This cloth covers the back of the hand in an air-driven exercise glove for the left hand, and carries all the rest. Flat sizes in mm, from the middle of the wrist's back: x toward the thumb, y toward the fingers.

- Actuators stand at (x, y, turn toward the little finger): little -47, 66, 23.5°; ring -32.5, 80, 15.5°; middle -14, 85.5, 9.5°; index 6, 84.5, 7°; thumb 30.5, 65, -32°.
- Each is clamped by three 3.4 studs: two at 4 to either side, one 8 toward the wrist. It pulls with 25 N.
- Each finger's cloth joins 5.5 ahead of its pair, 18 wide; the thumb's web joins from (15.5, 101) to (33, 105).
- A hose box sits on a 38 x 28 hook patch centred at (-1.2, 5.5). Edge binding covers 6.
- It closes round wrists of 160 to 200, by a hook patch under (-120, 26).
- The thumb passes freely.
- 20,000 a year.

One piece of cloth has to locate five actuators and also close the wrist, so back and cuff are cut as one. It is 2 mm neoprene laminate with a loop face, on which both hook patches hold anywhere. A steel-rule die cuts the outline and punches the fifteen 3.5 mm stud holes together, which keeps the digits' positions true to each other.

Two flaps run out to x = -142 and x = 165. That is 307 mm in all, so even a 200 mm wrist leaves about 100 mm of overlap.

A tongue at the cuff reaches back to y = -16. Its binding ends at -10, and the box's patch begins at -8.5, on clear loop face.

The front edge steps from finger to finger, square to each one, and gives each its 18 mm seam. The thumb's opening starts at y = 69 and is 25 mm wide by y = 96.

CAD program (CadQuery, mm):

```python
"""Hand panel."""

import math
import cadquery as cq


class Fold:
    def __init__(self, x, y, way, angle, radius, then=()):
        self.x, self.y, self.way = x, y, way
        self.angle, self.radius, self.then = angle, radius, then


CLOTH = 2  # neoprene laminate
STUD_D = 3.5
STUD_PITCH = 8
HEEL_Y = 8  # an end collar's third stud: the bellows' torque is a push and a pull of 40 N on the studs, 4 MPa
DIGITS = {  # x, y, splay
    "little": (-47, 66, 23.5),
    "ring": (-32.5, 80, 15.5),
    "middle": (-14, 85.5, 9.5),
    "index": (6, 84.5, 7),
    "thumb": (30.5, 65, -32),
}
ROOT_W, ROOT_Y = 18, 5.5
CUFF_AT, CUFF_ROLL = (-35, -41, 24), 16
THUMB_SIDE = 57
LITTLE_SIDE = -41
HOOK_T = 2
CUFF_EDGE = [(-142, 12, 0), (-122, 0, 40), (-100, -4, 60), (-52, -1, 60), (-33, -3, 6), (-25, -16, 9), (23, -16, 9), (30, 0, 12), (48, 16.5, 22),
             (70, 12.5, 30), (90, 18, 30), (104, 18, 30), (124, 10, 30), (165, 10, 0)]
THUMB_FLAP = [(165, 50, 12), (128, 66, 30), (100, 84, 20), (74, 88, 10), (62, 98, 0), (58.5, 96, 0), (54, 84, 0)]
WEB_EDGE = [(47, 69, 5), (36, 69, 2), (33.5, 96, 0)]  # the opening for the thumb
WEB_SEAM = [(33, 105, 0), (26, 104, 20), (15.5, 101, 0)]  # where the hand panel meets the thumb's web
LITTLE_EDGE = [(-63, 64, 0), (-70, 60, 4), (-64, 35, 4), (-55, 32, 0), (-49, 27, 0), (-40.5, 19, 0), (-40.5, 16, 0)]
WRIST_FLAP = [(-57, 16, 2), (-61, 30, 6), (-76, 33, 4), (-80, 50, 6), (-142, 40, 8)]


def allowance(fold, thickness):
    """The width of cloth that a fold takes."""
    return math.radians(abs(fold.angle)) * (fold.radius + thickness / 2)


def fold_line(fold):
    return cq.Location((fold.x, fold.y, 0), (0, 0, 1), fold.way)


def turned(fold, thickness, share=1.0):
    """Carries the flat cloth that lies this share of the way through a fold to its place."""
    width = allowance(fold, thickness)
    centre = thickness + fold.radius if fold.angle > 0 else -fold.radius
    swing = cq.Location((0, -width / 2, centre), (1, 0, 0), fold.angle * share) * cq.Location((0, width / 2 - width * share, -centre))
    return fold_line(fold) * swing * fold_line(fold).inverse


def spot(place, x=0.0, y=0.0, z=0.0):
    return cq.Vector(*(place * cq.Location((x, y, z))).toTuple()[0])


def corner(place, x, y, radius=0):
    """A pattern's corner that is measured from a place on it."""
    return (spot(place, x, y).x, spot(place, x, y).y, radius)


def edge_line(corners):
    """Lines and arcs through corners (x, y, radius)."""
    points, edges, ends = [cq.Vector(x, y) for x, y, _ in corners], [], []
    for k, (point, (*_, radius)) in enumerate(zip(points, corners)):
        back, on = (points[k - 1] - point).normalized(), (points[(k + 1) % len(points)] - point).normalized()
        angle = back.getAngle(on)
        if not radius or math.degrees(angle) > 178:
            ends.append((point, point))
            continue
        run = radius / math.tan(angle / 2)
        ends.append((point + back * run, point + on * run))
    for k, (point, (start, end)) in enumerate(zip(points, ends)):
        last = ends[k - 1][1]
        if (start - last).Length > 1e-6:
            edges.append(cq.Edge.makeLine(last, start))
        if (end - start).Length > 1e-6:
            edges.append(cq.Edge.makeTangentArc(start, point - start, end))
    return cq.Wire.assembleEdges(edges)


def stud_holes(place):
    """Under an end collar: a pair across, and a third one behind."""
    return [corner(place, *stud)[:2] for stud in ((-STUD_PITCH / 2, 0), (STUD_PITCH / 2, 0), (0, -HEEL_Y))]


def blank(corners, holes):
    """The pattern as it leaves the cutting table."""
    circles = [cq.Wire.makeCircle(STUD_D / 2, cq.Vector(x, y, 0), cq.Vector(0, 0, 1)) for x, y in holes]
    return cq.Face.makeFromWires(edge_line(corners), circles)


def nearest(faces, point):
    """The faces in order of their distance from a point."""
    vertex = cq.Vertex.makeVertex(*point.toTuple())
    return sorted(faces, key=lambda face: face.distance(vertex))


def parted(face, fold, thickness):
    """The cloth before a fold, in it, and beyond it."""
    width, line = allowance(fold, thickness), fold_line(fold)
    band = cq.Face.makeFromWires(cq.Workplane("XY").rect(1000, width).val()).moved(line)
    zone = nearest(face.intersect(band).Faces(), spot(line))[0]
    beyond, before = nearest(face.cut(zone).Faces(), spot(line, y=width / 2))
    return before, zone, beyond


def rolled(zone, fold, thickness):
    """The cloth in a fold: lofts through its cross lines, from corner to corner of its outline."""
    width, line = allowance(fold, thickness), fold_line(fold)
    flat, up = zone.moved(line.inverse), cq.Vector(0, 0, thickness)

    def rib(share):
        y = width * (share - 0.5) * 0.999999
        across = flat.intersect(cq.Edge.makeLine(cq.Vector(-500, y), cq.Vector(500, y))).Edges()[0]
        a, b = sorted((across.startPoint(), across.endPoint()), key=lambda p: p.x)
        return cq.Wire.makePolygon([a, b, b + up, a + up], close=True).moved(turned(fold, thickness, share) * line)

    stops = [0]
    for share in sorted(v.Y / width + 0.5 for v in flat.Vertices()):
        if min(share - stops[-1], 1 - share) * width > 0.4:
            stops.append(share)
    lofts = []
    for start, end in zip(stops, stops[1:] + [1]):
        steps = 3 + round(abs(fold.angle) * (end - start) / 12)
        lofts.append(cq.Solid.makeLoft([rib(start + (end - start) * k / steps) for k in range(steps + 1)]))
    return lofts


def draped(face, thickness, folds):
    """The parts of a cut blank, each in its place after folding."""
    parts = []
    for fold in folds:
        face, zone, beyond = parted(face, fold, thickness)
        parts += rolled(zone, fold, thickness)
        parts += [part.moved(turned(fold, thickness)) for part in draped(beyond, thickness, fold.then)]
    return [cq.Solid.extrudeLinear(face, cq.Vector(0, 0, thickness)), *parts]


def cuff_roll(x, floor):
    """The fold that starts at x on the back of the wrist and lays the cloth flat, this high above the table."""
    side, roll = math.copysign(1, x), math.radians(CUFF_ROLL)
    outer = (CUFF_AT[2] + x * math.sin(roll) - floor) / (1 + math.cos(roll))
    fold = Fold(x, 5 + 20 * (side > 0), -90 * side, -180 - side * CUFF_ROLL, outer - CLOTH)
    fold.x += side * allowance(fold, CLOTH) / 2
    return fold


LITTLE_ROLL = cuff_roll(LITTLE_SIDE, CLOTH)
THUMB_ROLL = cuff_roll(THUMB_SIDE, 2 * CLOTH + HOOK_T)
KNUCKLE_FOLD = Fold(0, 56.5, 37.5, 41, 12, [Fold(-56.5, 50, 102, -75, 2)])


def base_on_pattern(name):
    x, y, splay = DIGITS[name]
    return cq.Location((x, y, 0), (0, 0, 1), splay)


def digit_root(name):
    """The edge of the hand panel to which a digit's cloth is sewn."""
    return [corner(base_on_pattern(name), side * ROOT_W / 2, ROOT_Y) for side in (1, -1)]


def hand_pattern():
    """Back of the hand, with two flaps that close round the wrist."""
    notch = corner(base_on_pattern("ring"), -ROOT_W / 2 - 1, ROOT_Y - 2)
    fingers = [*digit_root("index"), *digit_root("middle"), *digit_root("ring"), notch, *digit_root("little")]
    corners = [*CUFF_EDGE, *THUMB_FLAP, *WEB_EDGE, *WEB_SEAM, *fingers, *LITTLE_EDGE, *WRIST_FLAP]
    holes = [hole for name in DIGITS for hole in stud_holes(base_on_pattern(name))]
    return corners, holes


first, *rest = draped(blank(*hand_pattern()), CLOTH, [LITTLE_ROLL, THUMB_ROLL, KNUCKLE_FOLD])
piece = first.fuse(*rest, glue=True, tol=1e-3).clean()

result = cq.Workplane(obj=piece)
```
